The tail roller of a wire belt conveyor can be moved to take up belt stretch. At each end of its axle, this part sits outside the side plate, where it passes on the clamping force and is pushed by the adjusting screw.

- The side plate has a level slot 9 mm high. The axle's end lies against its inner face.
- An M8 bolt runs through the part and the slot into the axle.
- The M8 adjusting screw lies parallel to the plate, level with the bolt, its axis 15 mm from the plate's outer face. Its flat tip pushes the part toward the tail.
- The screw's fixed lug has its rear face 13 mm ahead of the bolt's axis when the roller is fully forward.
- Push: up to 200 N per side.
- Wet daily, at up to 80 °C.
- Production is 60 a year.

Two jobs set the size: bridging the slot and giving the screw something to push on. A plain round collar does both, and it works in whatever position it has turned to.

It is 20 mm in diameter, so it bears on about 5 mm of plate above and below the 9 mm slot. An M8 bolt head, 13 mm across flats, would have only 2 mm. With the roller fully forward, the collar still clears the screw's lug by 13 - 10 = 3 mm.

The length is 20 mm because the 8 mm screw, centred 15 mm out, covers the band from 11 to 19 mm. A collar under 19 mm would let the tip hang over its end. The 9 mm bore is the usual clearance for M8.

Stainless 304 bar is sawn, faced, drilled and chamfered 0.5 mm. It withstands the wash, and it does not creep under the bolt as a plastic collar would.

The part in FreeCAD (millimetres):

```python
"""Take-up collar. Spans the slot under the bolt that clamps the tail axle, and takes the tip of the take-up screw"""

import FreeCAD as App
import Part
from FreeCAD import Vector

EDGE = 0.5  # chamfer of the two outer edges
THREAD = {4: (7, 2.8, 3.2, 4.5, 0.7), 5: (8, 3.5, 4.7, 5.5, 0.8), 6: (10, 4, 5.2, 6.6, 1), 8: (13, 5.3, 6.8, 9, 1.25), 10: (16, 6.4, 8.4, 11, 1.5), 14: (21, 8.8, 12.8, 15, 2)}
CLEAR = {d: row[3] for d, row in THREAD.items()}
TAKE_UP_COLLAR_D, TAKE_UP_COLLAR_L = 20, 20

outer = TAKE_UP_COLLAR_D
bore = CLEAR[8]
length = TAKE_UP_COLLAR_L
edge = EDGE

part = Part.makeCylinder(outer / 2, length)
part = part.makeChamfer(edge, [e for e in part.Edges if isinstance(e.Curve, Part.Circle)])
part = part.cut(Part.makeCylinder(bore / 2, length + 2, Vector(0, 0, -1)))

result = part
Part.show(result)
```
